- Opening cover for a racing drone's electronics.
- Datum: craft centre on the deck's top, nose toward -y.
- Hinge: 4 mm shoulders, 2 mm long, on lugs ending at x ±10.7, y -44, z -1.5. It opens 95 degrees, where the nose's rim rests on a stop under each lug, 5.3 to 8.4 mm from the middle.
- Catch: 5 mm shank through the tail at y 53.7, z 14. Outside, a 12.6 x 5.6 mm bar, level when locked, needs stops a quarter turn apart. Its spring leaf, 3 mm wide and 3.15 mm off the face, must be lifted 0.4 mm, at 8 mm below the axis, to leave the locked place.
- Inside: speed controller 35 mm wide, y -19.5 to 21.5, z 3.4 to 5; screw ends at (±10, ±10), z 23; antenna 11 mm wide at y 36.3, up to z 31.5; camera at y -33.5, z 17.3, looking up 25 to 55 degrees, with a 12 mm lens that reaches 12.8 mm from there.
- On the deck under the rim: 7.2 mm bosses, 5 mm high, at (±15, -25); 6.3 mm nuts, 1.5 mm high, at (±15, 25), whose M3 screws end 3 mm above the deck.
- Wire tubes, 9 x 4.6 mm, leave along the diagonals from 41 mm out, 2 mm below the deck.
- On top: a fin, 7.4 mm wide, from y -18.6 to 4.2, with 2.2 mm screws at y -8 and 0.5. The 560 g craft can land on it.
- Air lift 7 N. 3,000 a year.

Landing on the fin loads this shell most, so it has to flex without cracking: PA6, moulded, with a 1.3 mm wall. Flat facets follow the contents closely. The roof clears the screw ends by about 1 mm, and a hump covers the antenna.

The parting line runs along the rim. The hinge holes, 4.3 mm, come from side pins. A slide at the tail forms the 5.3 mm catch hole, the corner block that ends the quarter turn both ways, and the coned post that lifts the leaf by 0.4 mm.

Four shoulders reach out over the arms and end in open mouths for the wire tubes. The nose has an open window for the lens. A flat let into the ridge seats the fin, with two 2.4 mm holes for screws from inside. Small lips hang 1.8 mm over the deck's edge beside each arm.

CAD program (CadQuery, mm):

```python
"""Canopy. Here z counts from the craft's underside: the brief's datum, the deck's top, is at z 13."""

from math import radians, tan
import cadquery as cq

STRAP_T, PAD_T, BOTTOM_T, ARM_T, MIDDLE_T = 1, 3, 2, 5, 2
BOTTOM_Z = STRAP_T + PAD_T
ARM_Z = BOTTOM_Z + BOTTOM_T
ARM_TOP = ARM_Z + ARM_T
DECK = ARM_TOP + MIDDLE_T
WALL, DRAFT, SHUT_OFF = 1.3, 1, 4
ROOF = ((0, 0, 43), (0, 20, 43), (17, 0, 36))
FLANK = ((17, 0, 36), (17, 20, 36), (18, 0, 13))
CHEEK = ((11.2, -12.5, 38), (11.9, -33, 24.5), (22, -13, 27))
NOSE_SIDE = ((11.5, -30, 38.5), (11.5, -20, 38.5), (12.5, -30, 9))
CAMERA_WINDOW = ((0, -33.7, 46), (5, -33.7, 46), (0, -49, 28.5))
TAIL_SIDE = ((10, 30, 38), (10, 50, 38), (10.5, 30, 13))
TAIL_END = ((0, 53.6, 37), (5, 53.6, 37), (0, 53.9, 13))
TAIL_SLOPE = ((0, 43.8, 48.2), (5, 43.8, 48.2), (0, 54, 37))
SPOUT_END = ((43.3, 0, 18), (43.3, 5, 18), (43.7, 0, 13))
HIDDEN_FRONT = ((0, 16, 40), (5, 16, 40), (0, 15, 10))
HIDDEN_REAR = ((0, 14, 40), (5, 14, 40), (0, 15, 10))
HIDDEN_ROOT = ((6, 0, 40), (6, 5, 40), (5, 0, 10))
OPEN_FACETS = (CAMERA_WINDOW, SPOUT_END)
BODY_BLOCKS = {
    "nose": ((0, -35, 25), [CAMERA_WINDOW, NOSE_SIDE, HIDDEN_REAR,
                            ((0, -33.7, 46), (11.2, -31.5, 38.5), (10.8, -23, 38)), ((8, -38, 41.3), (11.2, -31.5, 38.5), (11.8, -41, 26.5)),
                            ((0, -49.3, 28.5), (0, -55.1, 9.5), (11.2, -50.5, 9.5)), ((11.2, -50.5, 9.5), (12.5, -47.8, 9.5), (11.7, -42, 27)),
                            ((10.8, -23, 38), (0, -19.5, 44.7), (3.5, -17, 41.6))]),
    "neck": ((0, -10, 25), [ROOF, NOSE_SIDE, HIDDEN_REAR, ((0, -26, 40), (5, -26, 40), (0, -27, 10))]),
    "body": ((0, 5, 20), [ROOF, FLANK, CHEEK, ((11.9, -33, 24.5), (17.9, -27.7, 22.5), (12.3, -33.4, 13)), ((16.8, 26.5, 36.3), (10, 32, 38.6), (17.5, 28.8, 23.5))]),
    "pod": ((0, 0, 20), [CHEEK, HIDDEN_REAR, ((17.3, 0, 29), (17.3, 5, 29), (21.5, 0, 27.4)), ((21.5, 0, 27.4), (21.5, 5, 27.4), (22.2, 0, 13)), ((0, -15, 40), (5, -15, 40), (0, -16, 10))]),
    "ramp": ((0, 15, 20), [((17, 8.5, 36), (0, 8.5, 36), (17, 28, 24)), ((17, 8.5, 36), (19, 19, 29.5), (19.6, 19, 13)), ((0, 9, 40), (5, 9, 40), (0, 8, 10)), ((0, 27, 40), (5, 27, 40), (0, 28, 10))]),
    "hump": ((0, 38, 25), [TAIL_SIDE, TAIL_END, TAIL_SLOPE, HIDDEN_FRONT,
                           ((0, 20.6, 43), (0, 35.8, 55), (10.1, 26.5, 38.7)), ((10.1, 26.8, 38.5), (8, 38.5, 51), (9.9, 39, 38)),
                           ((0, 35.8, 55), (5, 35.8, 55), (0, 43.8, 48.2)), ((8.2, 43.6, 48), (10.3, 40.4, 27.5), (5.6, 49.5, 42))]),
    "tail": ((0, 45, 20), [TAIL_SIDE, TAIL_END, HIDDEN_FRONT, ((10, 45, 27.7), (10, 53, 27.7), (4, 50, 32.3))]),
    "step": ((0, 45, 15), [TAIL_END, HIDDEN_FRONT, ((13.6, 45, 23), (13.6, 50, 23), (10, 45, 23.6)), ((13.6, 45, 23), (13.6, 50, 23), (13.9, 45, 10)), ((13.6, 51.8, 23), (10.3, 53.7, 23), (13.8, 52, 10))]),
    "skirt": ((0, 30, 15), [FLANK, HIDDEN_FRONT, ((17.5, 30, 21), (17.5, 38, 21), (10.4, 35, 23.8)), ((17.6, 38.2, 21), (13.2, 42.8, 22.8), (17.8, 38.4, 14)), ((0, 46, 40), (5, 46, 40), (0, 47, 10))]),
}
ARM_BLOCKS = {
    "wing": ((15, 0, 20), [HIDDEN_ROOT, ((21.3, 0, 27.3), (21.3, 5, 27.3), (10, 0, 27.8)), ((21.3, 0, 27.3), (21.3, 5, 27.3), (25.2, 0, 25.9)), ((25.2, 0, 25.9), (25.2, 5, 25.9), (29, 0, 20)),
                           ((29, 0, 20), (29, 5, 20), (29.5, 0, 13)), ((21.3, 9, 27.3), (29, 8.2, 20), (21.3, 9.5, 13))]),
    "shoulder": ((25, 0, 15), [HIDDEN_ROOT, SPOUT_END, ((26, 0, 25.7), (26, 5, 25.7), (33, 0, 24)), ((33, 0, 24), (33, 5, 24), (43.3, 0, 14.5)), ((30, 4.9, 24.5), (40, 4.9, 24.5), (30, 7, 13))]),
    "spout": ((35, 0, 15), [HIDDEN_ROOT, SPOUT_END, ((38, 0, 19.2), (38, 5, 19.2), (43.3, 0, 18.2)), ((30, 4.7, 18.5), (40, 4.7, 18.5), (30, 6.9, 13))]),
}
NOSE_RIB = ((0, -48, 22), [((0, -50.2, 28.3), (0, -53.3, 19), (1.5, -49.7, 28.3)), ((1.5, -49, 28), (1.5, -52, 28), (1.8, -52, 19)), CAMERA_WINDOW,
                           ((0, -53.2, 19), (2, -52.3, 19), (0, -53.3, 15)), ((0, -46, 30), (5, -46, 30), (0, -46, 10))])
WINDOW_OUTLINE = [(1.3, -47.9), (7.8, -44.3), (8.3, -37.8), (0, -33.4)]  # seen from above
TAIL_PANEL, PANEL_DEPTH = [(3.6, 44.2), (3.6, 49), (1.2, 51.4), (-1.2, 51.4), (-3.6, 49), (-3.6, 44.2)], 0.3
PIVOT_Y, PIVOT_Z, PIVOT_D, PIVOT_PLAY = -44, 11.5, 4, 0.3
NOSE_RIM = [(-62, 9.5), (-48, 9.5), (-46, 7.7), (-42, 7.7), (-39, 11), (-34, DECK)]
NOSE_NOTCH = [(0, 9.3), (8.9, 12.8), (11, 9.3)]
INLET_W, INLET_Y, INLET_Z = 40, (-34, -18), 20
SKIRT_W, SKIRT_Y, SKIRT_Z, TAIL_RIM_X, TAIL_RIM_Z = 40, (21, 45.4), 15.2, 10.4, 10.4
WING_LIP, WING_LIP_H = [(19.2, 8.7), (24, 8.7), (29.2, 13.9), (26.8, 16.3)], 1.8  # each wing hangs over the deck's edge
FIN_Z = 41.4
FIN_ROOT_T = 7.4
FIN_OUTLINE = [(-18.6, FIN_Z), (-19, 45), (9, 81), (11.3, 81.3), (6.9, 71.2), (7.8, 71.2), (-1, 53), (4.6, 43.2), (4.2, FIN_Z)]
FIN_SCREWS = (-8, 0.5)
FIN_FLOOR = 1.8
TAPPING_CLEAR = 2.4
CATCH_Y = 53.7
CATCH_Z = 27
CATCH_SHANK = 5
CATCH_PLAY = 0.3
CROSS_H = 5.6
LEAF_Y = 3.15
WING_T = 3
CATCH_STOP, CATCH_STOP_H, CATCH_STOP_RELIEF = 3.4, 2.5, 1.2
DETENT_DROP, DETENT_D, DETENT_FLAT, DETENT_LIFT, DETENT_RAMP = 8, 2.4, 0.6, 0.4, 35  # the post that the leaf rides over to leave the locked place
LUG_X = (5, 10.7)
QUARTERS = [(1, 1), (-1, 1), (-1, -1), (1, -1)]


def both_sides(half):
    """A closed outline from its +x half."""
    return half + [(-x, y) for x, y in reversed(half) if x]


def polygon_face(points):
    return cq.Face.makeFromWires(cq.Wire.makePolygon(points, close=True))


def drafted(points, plane, height, draft=DRAFT):
    """A prism on that outline which narrows by its draft, with sharp corners."""
    low = [cq.Vector(*p, 0) for p in points]
    foot = polygon_face(low)
    way = 1 if foot.normalAt().z > 0 else -1
    top = []
    for a, b, c in zip(points[-1:] + points, points, points[1:] + points[:1]):
        m, n = (cq.Vector(p[1] - q[1], q[0] - p[0], 0).normalized() * way for p, q in ((a, b), (b, c)))
        top.append(cq.Vector(*b, height) + (m + n) * (abs(height) * tan(radians(draft)) / (1 + m.dot(n))))
    sides = [polygon_face([low[k - 1], low[k], top[k], top[k - 1]]) for k in range(len(points))]
    solid = cq.Solid.makeSolid(cq.Shell.makeShell([foot, polygon_face(top), *sides]))
    return cq.Workplane(obj=solid.moved(cq.Location(plane)))


def level(z):
    return cq.Plane((0, 0, z), (1, 0, 0), (0, 0, 1))


def box_outline(width, y):
    return both_sides([(width / 2, y[0]), (width / 2, y[1])])


def facet_plane(corners, inside, offset=0.0):
    """The facet's plane, facing away from the inside and moved outward by the offset."""
    a, b, c = map(cq.Vector, corners)
    normal = (b - a).cross(c - a).normalized()
    if normal.dot(a - cq.Vector(inside)) < 0:
        normal = normal * -1
    return cq.Plane(a + normal * offset, normal=normal)


def beyond(plane):
    """All that lies on the outer side of a plane."""
    return cq.Workplane(plane).rect(600, 600).extrude(300)


def block(inside, facets, across, wall=0.0):
    """A convex block. With a wall it is the room inside, which breaks through the open facets."""
    flip = (-1, 1, 1) if across == "x" else (1, -1, 1)
    solid = cq.Workplane(origin=(0, 0, -wall)).box(140, 140, 90, centered=(True, True, False))
    for corners in facets:
        offset = 0.4 * wall if corners in OPEN_FACETS else -wall
        plane = facet_plane(corners, inside, offset)
        twin = facet_plane([tuple(k * v for k, v in zip(flip, p)) for p in corners], inside, offset)
        solid = solid.cut(beyond(plane))
        if (plane.zDir - twin.zDir).Length > 1e-6:
            solid = solid.cut(beyond(twin))
    return solid


def fin_seat(wall=0.0):
    """The flat that is let into the ridge for the fin."""
    ends = (FIN_OUTLINE[0][0] - 0.7 - wall, FIN_OUTLINE[-1][0] + 0.7 + wall)
    return drafted(box_outline(FIN_ROOT_T + 0.4 + 2 * wall, ends), level(FIN_Z - FIN_FLOOR if wall else FIN_Z), 6, -SHUT_OFF)


def canopy_form(wall=0.0):
    form = cq.Workplane()
    for inside, facets in BODY_BLOCKS.values():
        form = form.union(block(inside, facets, "x", wall))
    for inside, facets in ARM_BLOCKS.values():
        arm = block(inside, facets, "y", wall)
        for angle in (45, 135, 225, 315):
            form = form.union(arm.rotate((0, 0, 0), (0, 0, 1), angle))
    form = form.cut(fin_seat(wall))
    if wall:
        window = drafted(both_sides(WINDOW_OUTLINE), level(22), 27, 3)
        return form.union(window.cut(beyond(facet_plane(CAMERA_WINDOW, (0, 0, 0), 0.4 * wall))))
    panel = drafted(TAIL_PANEL, level(36), 14, -DRAFT)
    panel = panel.intersect(beyond(facet_plane(TAIL_SLOPE, (0, 0, 0), -PANEL_DEPTH)))
    return form.union(block(*NOSE_RIB, "x")).cut(panel)


def under_rim():
    """All that lies below the canopy's rim."""
    under = (
        cq.Workplane("YZ")
        .polyline([(-75, -10), (-75, NOSE_RIM[0][1]), *NOSE_RIM[1:], (75, DECK), (75, -10)])
        .close()
        .extrude(55, both=True)
    )
    notch = (
        cq.Workplane("XZ", origin=(0, NOSE_RIM[1][0] - 0.8, 0))
        .polyline(both_sides(NOSE_NOTCH + [(NOSE_NOTCH[-1][0], 5)]))
        .close()
        .extrude(12)
    )
    under = (
        under.union(notch)
        .union(drafted(box_outline(INLET_W, INLET_Y), level(DECK), INLET_Z - DECK, SHUT_OFF))
        .union(drafted(box_outline(SKIRT_W, SKIRT_Y), level(DECK), SKIRT_Z - DECK, SHUT_OFF))
    )
    for side in (1, -1):
        ear = [(side * x, y) for x, y in ((TAIL_RIM_X, SKIRT_Y[1]), (18, SKIRT_Y[1]), (18, 58), (TAIL_RIM_X, 58))]
        under = under.cut(drafted(ear, level(DECK), TAIL_RIM_Z - DECK, SHUT_OFF))
    for sx, sy in QUARTERS:
        under = under.cut(drafted([(sx * x, sy * y) for x, y in WING_LIP], level(DECK), -WING_LIP_H, SHUT_OFF))
    return under


TAIL_FACE = cq.Plane((0, CATCH_Y - 0.3, CATCH_Z), (1, 0, 0), (0, 1, 0))  # just inside the wall


def catch_stop():
    """The block on the tail face against which the catch ends its quarter turn."""
    near, far = CROSS_H / 2, CROSS_H / 2 + CATCH_STOP
    return drafted([(near + CATCH_STOP_RELIEF, near), (far, near), (far, far), (near, far), (near, near + CATCH_STOP_RELIEF)], TAIL_FACE, CATCH_STOP_H + 0.3, DRAFT / 2)


def detent_post():
    """The post beside the locked catch's leaf; the leaf's edge just touches its cone."""
    run, post, crest = 1 / tan(radians(DETENT_RAMP)), DETENT_D / 2, CATCH_Y + LEAF_Y + DETENT_LIFT - TAIL_FACE.origin.y
    flat = DETENT_FLAT / 2
    profile = [(0, 0), (post + crest * tan(radians(DRAFT)), 0), (post, crest - (post - flat) / run), (flat, crest), (0, crest)]
    turned = cq.Workplane("XZ").polyline(profile).close().revolve(360, (0, 0, 0), (0, 1, 0))
    place = cq.Location(TAIL_FACE) * cq.Location((WING_T / 2 + DETENT_LIFT * run + flat, DETENT_DROP, 0))
    return cq.Workplane(obj=turned.val().moved(place))


def pivot_bore(side):
    return cq.Workplane("YZ", origin=(side * LUG_X[0], PIVOT_Y, PIVOT_Z)).circle((PIVOT_D + PIVOT_PLAY) / 2).extrude(side * 10)


def catch_bore():
    return cq.Workplane("XZ", origin=(0, CATCH_Y - 3, CATCH_Z)).circle((CATCH_SHANK + CATCH_PLAY) / 2).extrude(-6)


def make_canopy():
    fin_holes = (
        cq.Workplane(origin=(0, 0, FIN_Z))
        .pushPoints([(0, y) for y in FIN_SCREWS])
        .circle(TAPPING_CLEAR / 2)
        .extrude(-2 * FIN_FLOOR)
    )
    return (
        canopy_form()
        .cut(canopy_form(WALL))
        .cut(under_rim())
        .union(catch_stop())
        .union(detent_post())
        .cut(pivot_bore(1))
        .cut(pivot_bore(-1))
        .cut(catch_bore())
        .cut(fin_holes)
    )


result = make_canopy()
```
